This piece joins a drug vial to a twist-off syringe head and carries liquid between them. Datum: the face where the head lands, on the vial's axis.

- Vial below: cap 20.1 to 20.8 mm across, 7.5 deep; stopper 3 thick. Push-on 60 N at most; it must drain when upturned.
- Valve plug above: 6% tapered seal ring, bore 2.79 at height 3.7 and 2.69 at 5.4, with a wider bore below. Its cross slot, square to the flanges, 1.35 wide, 2.85 high and 5.2 long, must be driven.
- Head: 7.7 barrel; two opposite flanges, radius 4.8, 1.4 thick, right-hand lead 6; 7.6 across the flats between. Two teeth reach radius 6.1, with sides 2.5 from the centre planes. Seen from above, they lie anticlockwise of the flanges' middles, and from 50° on their undersides rise with the same lead. The foot has a gate scar at radius 3.3, 100° round the same way; leave it a pocket 0.5 deep.

A 90° turn must lift the head 1.5 and free it. Before that, one flange lifts with 47 N. Outside the barrel stay below 3.1; from radius 6.7 the limit is 1.8, falling to 1.1 at radius 7 and beyond. Yearly: 5,000,000.

The piece must snap, pierce, seal and let go, so I mould it in clear polycarbonate, which is stiff and lets the user see the liquid. Six fingers carry barbs 19.3 mm across, catching every cap by 0.4 to 0.75 mm a side. Windows in the roof let straight steel form the barb seats.

The spike is 9 mm long, and its eyes begin 3 mm below the ceiling, at the stopper's inner face. Above, a stem with 6% taper, 3.1 mm at its foot and 5.1 high, is 0.09 mm larger than the plug's ring. A key 1.2 wide and 2.7 high stays in the slot through the 1.5 mm lift.

Two claws, 5 mm wide, reach in to 4.0 mm from the axis and overlap the flanges by 0.8. Their grooves, and two ramps for the teeth, follow the 6 mm lead. The claws' sides stop the teeth at both ends of the turn. At 47 N a claw sees about 45 MPa, against a yield near 60.

The model, in FreeCAD:

```python
"""Adapter. Z = 0 is the cup's rim; the face where the head lands, the brief's datum, is at ROOF_Z, 17.4 above it."""

import math
import FreeCAD as App
import Part
from FreeCAD import Vector

DRAFT, SHUT_OFF = math.tan(math.radians(0.6)), math.tan(math.radians(3))
PLAY = 0.15
AXIS_Z = 23.6  # the luers' axis above the rim
CUP_TURN = -15  # the first finger's place from the claws
TWIST, TWIST_LEAD = 90, 6  # the head unscrews from the adapter, and so lifts the plug off the stem
LUER_TAPER = 0.06
CUP_R, WAIST_R, STEP_R, RIM_R, DECK_R, WALL = 11.7, 11.2, 13.9, 15.2, 8, 1.15
RIM_H, STEP_Z, WAIST_Z, ROOF_Z, ROOF_EDGE, DECK_Z = 2, 4.4, 7.2, 17.4, 1.5, 18
SLOTS, SLOT_W, SLOT_TOP = 6, 1.6, 15.7
BORE_R, BEAD, VIAL_CAP_H, ROOF_T = 10.5, 0.2, 7.5, 1.5
BARB_R, BARB_W, BARB_DROP, BARB_RAMP = 9.65, 2.8, 0.55, math.tan(math.radians(20))
CEILING_Z = ROOF_Z - ROOF_T
BARB_Z = CEILING_Z - VIAL_CAP_H
SPIKE_D, SPIKE_L, POINT_L, LUMEN_D = 3.4, 9, 3.5, 1
EYE_Z, EYE_W, EYE_L, EYE_WEB = CEILING_Z - 3, 1, 1.8, 0.4  # the eyes begin at the stopper's inner face
STEM_D = 3.1
STEM_H = 5.1
KEY_L, KEY_W, KEY_H = 4.7, 1.2, 2.7  # the key leaves the plug as the teeth leave their stops
CLAW_X, CLAW_LIP_X, CLAW_W, CLAW_TOP = 6.7, 4, 5, 20.25
SCAR_R, SCAR_H = 3.3, 0.5
FLANGE_R = 4.8
FLANGE_T = 1.4
TOOTH_R = 6.1
RAMP_START = 50
ORIGIN, UP = Vector(0, 0, 0), Vector(0, 0, 1)


def outline(rows, y=0):
    """An upright face through the rows, which give x and z; a third number rounds that corner."""
    corners = [Vector(row[0], y, row[1]) for row in rows]
    bends = []
    for i, row in enumerate(rows):
        corner = corners[i]
        if len(row) == 2:
            bends.append([corner])
            continue
        radius = row[2]
        back = (corners[i - 1] - corner).normalize()
        ahead = (corners[(i + 1) % len(rows)] - corner).normalize()
        half = back.getAngle(ahead) / 2
        reach = radius / math.tan(half)
        middle = (back + ahead).normalize() * (radius / math.sin(half) - radius)
        bends.append([corner + back * reach, corner + middle, corner + ahead * reach])
    edges = []
    for i, bend in enumerate(bends):
        edges.append(Part.makeLine(bends[i - 1][-1], bend[0]))
        if len(bend) > 1:
            edges.append(Part.Arc(*bend).toShape())
    return Part.Face(Part.Wire(edges))


def revolved(rows):
    """The solid that the rows sweep round Z."""
    return outline(rows).revolve(ORIGIN, UP, 360)


def both_sides(rows):
    """The rows, and back along their mirror image."""
    return rows + [(x, -y, *radius) for x, y, *radius in reversed(rows)]


def flared_slot(length, width, centre, rise, taper):
    """A slot along Y that starts at the centre and widens over the rise."""
    wires = []
    half = (length - width) / 2
    for z in (0, rise):
        r = width / 2 + abs(z) * math.tan(math.radians(taper))
        a, b, c, d, e, f = [centre + Vector(x, y, z) for x, y in (
            (r, -half), (r, half), (0, half + r), (-r, half), (-r, -half), (0, -half - r))]
        wires.append(Part.Wire([Part.makeLine(a, b), Part.Arc(b, c, d).toShape(),
                                Part.makeLine(d, e), Part.Arc(e, f, a).toShape()]))
    return Part.makeLoft(wires, True, True)


def two_starts(rows, lead, start, end):
    """Both starts of a right-hand thread about Z, between two angles; the rows are its section at 0 deg."""
    path = Part.makeHelix(lead, lead * (end - start) / 360, rows[0][0])
    ridge = path.makePipeShell([outline(rows).OuterWire], True, True)
    ridge.translate(Vector(0, 0, lead * start / 360))
    return [ridge.rotated(ORIGIN, UP, start + turn) for turn in (0, 180)]


def stem_radius(height):
    return (STEM_D - height * LUER_TAPER) / 2


def cup_outside():
    """Half section from the rim over the stepped flare, the waist, the roof and the deck's well to the axis."""
    return [(RIM_R, 0, 0.6), (RIM_R, RIM_H, 1.1), (STEP_R, RIM_H + 0.1), (STEP_R, STEP_Z, 1), (STEP_R - 1.2, STEP_Z + 0.1, 0.5),
            (WAIST_R, WAIST_Z, 0.8), (CUP_R, WAIST_Z + 1.1, 1), (CUP_R, ROOF_Z, ROOF_EDGE), (DECK_R + 0.3, ROOF_Z), (DECK_R, DECK_Z, 0.4),
            (TOOTH_R + 2 * PLAY, DECK_Z), (TOOTH_R + PLAY, ROOF_Z), (0, ROOF_Z)]


def cup_inside():
    """Half section from the axis over the ceiling, the bore and the lead-in to the rim."""
    return [(0, CEILING_Z), (TOOTH_R + 0.3, CEILING_Z), (DECK_R - 0.6, ROOF_Z - WALL), (BORE_R - VIAL_CAP_H * DRAFT, ROOF_Z - WALL, 0.4), (BORE_R, BARB_Z - 0.4),
            (BORE_R - BEAD, WAIST_Z + 0.3), (BORE_R - BEAD, WAIST_Z - 0.4), (STEP_R - 2, STEP_Z - 1, 0.8), (STEP_R - WALL - 0.05, STEP_Z - 1.2, 0.3),
            (STEP_R - WALL, RIM_H - 1.1, 0.6), (RIM_R - WALL - 0.2, 0.7), (RIM_R - WALL, 0)]


def on_each_finger(rows):
    """The rows turned round the cup, in the middle of each finger only."""
    bay = [Vector(0, y, z) for z, y in both_sides([(0, BARB_W / 2 - BARB_Z * SHUT_OFF), (AXIS_Z, BARB_W / 2 + (AXIS_Z - BARB_Z) * SHUT_OFF)])]
    bay = Part.Face(Part.makePolygon(bay + bay[:1])).extrude(Vector(RIM_R, 0, 0))
    one = revolved(rows).common(bay).removeSplitter()
    return [one.rotated(ORIGIN, UP, CUP_TURN + k * 360 / SLOTS) for k in range(SLOTS)]


def barb_windows():
    # A window in the roof over each barb, for the steel that forms it
    rise = DECK_Z - BARB_Z
    return on_each_finger([(BARB_R, BARB_Z - BARB_DROP), (BORE_R, BARB_Z), (BORE_R + rise * DRAFT, DECK_Z), (BARB_R - rise * SHUT_OFF, DECK_Z)])


def claw_groove():
    # The groove under a claw's lip: it rises with the thread, and runs out through the deck
    slope = TWIST_LEAD / (math.pi * (FLANGE_R + CLAW_LIP_X))
    sections = []
    for y in (-CLAW_W / 2, 2 * RIM_R):
        top, near, far = ROOF_Z + FLANGE_T + PLAY + y * slope, CLAW_LIP_X - 0.1 - y * DRAFT, FLANGE_R + PLAY + y * DRAFT
        sections.append(outline([(near, ROOF_Z), (far, ROOF_Z, 0.3), (far, top, 0.35), (near, top)], y).OuterWire)
    return Part.makeLoft(sections, True, True)


def lumen():
    # The bore through stem and spike, which ends between the eyes
    floor = EYE_Z - EYE_L
    return revolved([(0, floor), (LUMEN_D / 2, floor), (LUMEN_D / 2 + (AXIS_Z - floor) * DRAFT, AXIS_Z), (0, AXIS_Z)])


adapter = revolved(cup_outside() + cup_inside())

# Slots that leave six spring fingers
foot = SLOT_W / 2 + SLOT_TOP * DRAFT
slot = outline([(-foot, -1), (foot, -1), (SLOT_W / 2, SLOT_TOP, 0.7), (-SLOT_W / 2, SLOT_TOP, 0.7)], -DECK_R).extrude(Vector(0, -RIM_R, 0))
adapter = adapter.cut([slot.rotated(ORIGIN, UP, CUP_TURN + k * 360 / SLOTS) for k in range(SLOTS)])

# Barbs, whose sloping seats close under the vial's cap
tip, lead_r = BARB_Z - BARB_DROP - 0.2, BORE_R + 0.1
barbs = on_each_finger([(BARB_R, BARB_Z), (BARB_R, tip), (lead_r, tip - (lead_r - BARB_R) / BARB_RAMP), (STEP_R - 1.7, STEP_Z - 1),
                        (BORE_R + 0.3, WAIST_Z), (BORE_R + 0.3, BARB_Z)])
adapter = adapter.fuse(barbs).removeSplitter()
adapter = adapter.cut(barb_windows())

# Spike with a closed point and a slotted eye in each side
point = CEILING_Z - SPIKE_L
spike = revolved([(0, point), (0.05, point), (SPIKE_D / 2 - 0.08, point + POINT_L, 4), (SPIKE_D / 2, CEILING_Z, 0.6),
                  (SPIKE_D - 0.5, CEILING_Z), (SPIKE_D - 0.5, ROOF_Z), (0, ROOF_Z)])
adapter = adapter.fuse(spike).removeSplitter()
eye_y = (SPIKE_D + EYE_WEB) / 2
adapter = adapter.cut([flared_slot(SPIKE_D, EYE_W, Vector(0, y, EYE_Z), -SPIKE_L, 0.6) for y in (-eye_y, eye_y)])

# Tapered stem, the key that turns the plug, and the lumen
stem = revolved([(0, ROOF_Z), (stem_radius(0), ROOF_Z), (stem_radius(STEM_H - 0.3), ROOF_Z + STEM_H - 0.3),
                 (stem_radius(STEM_H) - 0.15, ROOF_Z + STEM_H), (0, ROOF_Z + STEM_H)])
key_draft = KEY_H * math.tan(math.radians(0.5))
key = outline([(-KEY_W / 2, ROOF_Z), (KEY_W / 2, ROOF_Z), (KEY_W / 2 - key_draft, ROOF_Z + KEY_H),
               (-KEY_W / 2 + key_draft, ROOF_Z + KEY_H)], -KEY_L).extrude(Vector(0, 2 * KEY_L, 0))
key = key.common(Part.makeCone(KEY_L / 2, KEY_L / 2 - key_draft, KEY_H, Vector(0, 0, ROOF_Z)))
adapter = adapter.fuse([stem, key]).removeSplitter()
adapter = adapter.cut(lumen())

# A pocket for the scar of the housing's gate, whichever way round the head goes on
scar = flared_slot(3.2, 1.5, Vector(SCAR_R, 0, ROOF_Z - SCAR_H), SCAR_H, 10)
adapter = adapter.cut([scar.rotated(ORIGIN, UP, turn) for turn in (100, 280)])

# Two claws over the housing's flanges
claw = outline([(CLAW_LIP_X, ROOF_Z), (DECK_R - 1, ROOF_Z), (DECK_R - 1, DECK_Z), (CLAW_X, DECK_Z), (CLAW_X - 1, CLAW_TOP, 1.3), (CLAW_LIP_X, CLAW_TOP)],
               -CLAW_W / 2).extrude(Vector(0, CLAW_W, 0))
adapter = adapter.fuse([claw.rotated(ORIGIN, UP, turn) for turn in (0, 180)]).removeSplitter()

# Two ramps, up which the housing's teeth ride
ramp = [(FLANGE_R + PLAY, -2), (TOOTH_R + 1.2, -2), (TOOTH_R + 0.35, 0), (FLANGE_R + PLAY + 0.1, 0)]
between_claws = Part.makeBox(2 * (CLAW_X - 1), 2 * DECK_R, DECK_R, Vector(1 - CLAW_X, -DECK_R, ROOF_Z - 0.1))
ramps = []
for ridge in two_starts(ramp, TWIST_LEAD, -3, TWIST + 20):
    ridge = ridge.rotated(ORIGIN, UP, RAMP_START).translated(Vector(0, 0, ROOF_Z))
    ramps.append(ridge.common(between_claws))
adapter = adapter.fuse(ramps).removeSplitter()
groove = claw_groove()
adapter = adapter.cut([groove.rotated(ORIGIN, UP, turn) for turn in (0, 180)])

result = adapter.removeSplitter()
Part.show(result)
```
